A crank turning at 72 rpm has to drive a cryopump's displacers straight up and down by 25 mm, through this part, for 12,000 hours in dry helium. At mid-stroke, measured from the crank axis, a ball bearing 19 mm across and 6 mm wide circles at 12.5 mm radius and pushes with up to 270 N; bushes of 12.04 mm bore are centred 51 mm below and 42 mm above, the upper in a blind cap, a rod seal with an 11.6 mm lip sits from 58 to 62 mm below, and the displacer hangs on a 5 mm cross pin 87.5 mm below, in a 12.2 mm socket. The crank's face runs 8 mm to one side of the bearing's mid-plane, a flat polymer ring 56 mm across stands 7.15 mm to the other to prevent turning, and the way in is a 53 mm bore from above; 400 a year.

Bearing, bushes and seal all run on this part without oil, so it is 440C, hardened and ground. Yoke and rods are turned in one piece, which keeps both rods in line.

The window is 45 × 19.06 mm. With 0.06 mm of play the bearing touches one track at a time and rolls. Its length is 25 mm of travel, 19 mm of bearing and 1 mm spare. Each track is 7.5 mm high and 14 mm thick: 270 N × 12.5 mm / 130 mm³ = 26 MPa.

That thickness leaves 1 mm to the crank and 0.15 mm to the polymer ring, on which the ground face slides. The 52 mm width passes the 53 mm bore.

The rods are 11.97 mm, so they have 0.07 mm of play in the bushes. The lower one ends in an 11 mm tip with the 5.2 mm pin hole, so the hole's edges pass the seal's lip without cutting it. A flat on the upper rod lets gas out of the blind cap, which would otherwise act as a pump.

The part in FreeCAD (millimetres):

```python
"""Yoke."""

import math

import FreeCAD as App
import Part
from FreeCAD import Vector

STATION_1_Z = 250
STATION_FLOOR = 10
THROW, END_GAP = 12.5, 2  # stroke 25; all heights are taken at mid-stroke
BODY_1_Z = STATION_1_Z + STATION_FLOOR + END_GAP + THROW
BODY_1_L = 105
TOP_T = 15
PIN_IN = 6
AXIS_Z = 476
ROD_D = 12
ROD_PLAY, TIP_D, TIP_L = 0.03, 11, 9  # f7; the tip carries the pin hole clear of the seal's lip
YOKE_W, YOKE_H, YOKE_T, ROD_TOP, ROD_ROOT, VENT_FLAT, WINDOW = 52, 34, 14, 64.5, 1.5, 5, (45, 19.06)
ROD_PIN = BODY_1_Z + BODY_1_L + TOP_T - PIN_IN - AXIS_Z
ROD_END = ROD_PIN - 5.5
BACK = Vector(0, 1, 0)
YOKE_HOLE = Part.makeCylinder(5.2 / 2, ROD_D, Vector(0, -ROD_D / 2, ROD_PIN), BACK)


def outline(*points):
    return Part.makePolygon([Vector(r, 0, z) for r, z in points]).Edges


def root(r, side):
    """Fillet between the rod and the yoke's end face, above (side 1) or below (side -1)."""
    z = YOKE_H / 2
    bend = ROD_ROOT * (1 - math.sqrt(0.5))
    return Part.Arc(
        Vector(r, 0, side * (z + ROD_ROOT)),
        Vector(r + bend, 0, side * (z + bend)),
        Vector(r + ROD_ROOT, 0, side * z),
    ).toShape()


def yoke_blank():
    d, neck = ROD_D - ROD_PLAY, ROD_END + TIP_L
    r, tip, yoke, z = d / 2, TIP_D / 2, YOKE_W / 2, YOKE_H / 2
    edges = outline(
        (0, ROD_END),
        (tip - 0.8, ROD_END),
        (tip, ROD_END + 0.8),
        (tip, neck),
        (r, neck + 2 * (d - TIP_D)),
        (r, -z - ROD_ROOT),
    )
    edges.append(root(r, -1))
    edges += outline((r + ROD_ROOT, -z), (yoke - 7, -z), (yoke, -z + 7), (yoke, z - 7), (yoke - 7, z), (r + ROD_ROOT, z))
    edges.append(root(r, 1))
    edges += outline((r, z + ROD_ROOT), (r, ROD_TOP - 0.8), (r - 0.8, ROD_TOP), (0, ROD_TOP), (0, ROD_END))
    return Part.Face(Part.Wire(edges)).revolve(Vector(0, 0, 0), Vector(0, 0, 1), 360)


def window():
    length, height = WINDOW
    r = height / 2
    y = length / 2 - r
    x = -YOKE_T
    wire = Part.Wire([
        Part.LineSegment(Vector(x, -y, -r), Vector(x, y, -r)).toShape(),
        Part.Arc(Vector(x, y, -r), Vector(x, y + r, 0), Vector(x, y, r)).toShape(),
        Part.LineSegment(Vector(x, y, r), Vector(x, -y, r)).toShape(),
        Part.Arc(Vector(x, -y, r), Vector(x, -y - r, 0), Vector(x, -y, -r)).toShape(),
    ])
    return Part.Face(wire).extrude(Vector(2 * YOKE_T, 0, 0))


p = yoke_blank()
p = p.common(Part.makeBox(YOKE_T, 2 * YOKE_W, -3 * ROD_END, Vector(-YOKE_T / 2, -YOKE_W, 1.5 * ROD_END)))
p = p.cut(window())
# vents the room over the upper rod
p = p.cut(Part.makeBox(ROD_D, ROD_D, ROD_TOP, Vector(VENT_FLAT, -ROD_D / 2, YOKE_H / 2 + 2 * ROD_ROOT)))
p = p.cut(YOKE_HOLE)

result = p
Part.show(result)
```
